Our sensor is located on a flat plate by two pins along one side, and something has to push it against them from the other. Take the sensor's centre line as datum. The side to push on is 12 mm away, flat and 14 mm high. In the middle of that side a tab, 8 mm wide and 2.5 high, sticks out to 18.5 mm. A 4 mm stud stands at 30 mm, in line with the tab, and the plate ends at 46.5 mm. A clamp bar crosses above, 14 mm over the plate. The push should be 5 to 10 N and hardly change if a sensor is 0.1 mm wider. Operators drop sensors in from above, many times a day. No magnetic metal. One a year.

Tab and stud both stand in the middle, so the spring is a fork. Two fingers 5 mm wide, 12 mm apart, pass either side of them and press on the sensor's flank.

It is cut by laser from 0.5 mm phosphor bronze, springy and non-magnetic, and bent twice with an inside radius of 1 mm. The foot lies on the plate and is held by two M3 screws at its back end. The fingers turn up 80° to touch the sensor about 7 mm above the plate. Their tips lean back, so a sensor dropped from above pushes them aside. The whole stays under the 14 mm bar.

The upward bend is made 6° short, at 74°, so that the free fingers stand in the sensor's way. Pressing them back to 80° takes about 7 N: 7 x 6.9 x 24 / EI = 0.10 rad, with EI = 11,500 N mm² for both fingers. That is 0.7 mm at the contact, so a sensor 0.1 mm wider adds only about 1 N.

CAD program (CadQuery, mm):

```python
"""Side spring, drawn with a sensor in place: the free upward bend is 74°, not 80°.

x runs toward the sensor from the foot's back edge, 41.1 mm from the sensor's centre line; z runs up from the plate.
"""

from math import cos, radians, sin
import cadquery as cq

SENSOR_T = 14
SPRING_T, SPRING_W, SPRING_GAP, SPRING_BRIDGE, SPRING_BOLT_PITCH = 0.5, 22, 12, 8, 14  # two fingers, either side of the sensor's tab
SPRING_RUNS = (28, 7, 4.5)
SPRING_BENDS = (80, 50)


def polar(r, angle):
    return r * cos(radians(angle)), r * sin(radians(angle))


def bend_radius(t):
    """Inside, in spring bronze."""
    return 2 * t


def bent_strip(t, width, runs, bends):
    """A bent strip: the runs of its underside from corner to corner, and the angles between them."""
    under, over, heading = [cq.Vector(0, 0)], [cq.Vector(0, t)], 0
    for run, bend in zip(runs, (*bends, 0)):
        under.append(under[-1] + cq.Vector(*polar(run, heading)))
        over.append(under[-1] + cq.Vector(*polar(t / cos(radians(bend / 2)), 90 + heading + bend / 2)))
        heading += bend
    points = [(p.x, p.y) for p in (*under, *over[::-1])]
    strip = cq.Workplane("XZ").polyline(points).close().extrude(width / 2, both=True)
    for corners, radius in ((under, bend_radius(t) + t), (over, bend_radius(t))):
        for corner in corners[1:-1]:
            nearest = cq.selectors.NearestToPointSelector((corner.x, 0, corner.y))
            strip = strip.edges("|Y").edges(nearest).fillet(radius)
    return strip


SPRING_BOLTS = [(SPRING_BRIDGE / 2, side * SPRING_BOLT_PITCH / 2) for side in (-1, 1)]

length = sum(SPRING_RUNS)
gap = (
    cq.Workplane("XY")
    .center(SPRING_BRIDGE + length / 2, 0)
    .rect(length, SPRING_GAP)
    .extrude(SENSOR_T, both=True)
    .edges("|Z")
    .fillet(2)
)
bolt_holes = cq.Workplane("XY").pushPoints(SPRING_BOLTS).circle(3.2 / 2).extrude(SENSOR_T, both=True)

spring = bent_strip(SPRING_T, SPRING_W, SPRING_RUNS, SPRING_BENDS).cut(gap).cut(bolt_holes)

result = spring
```
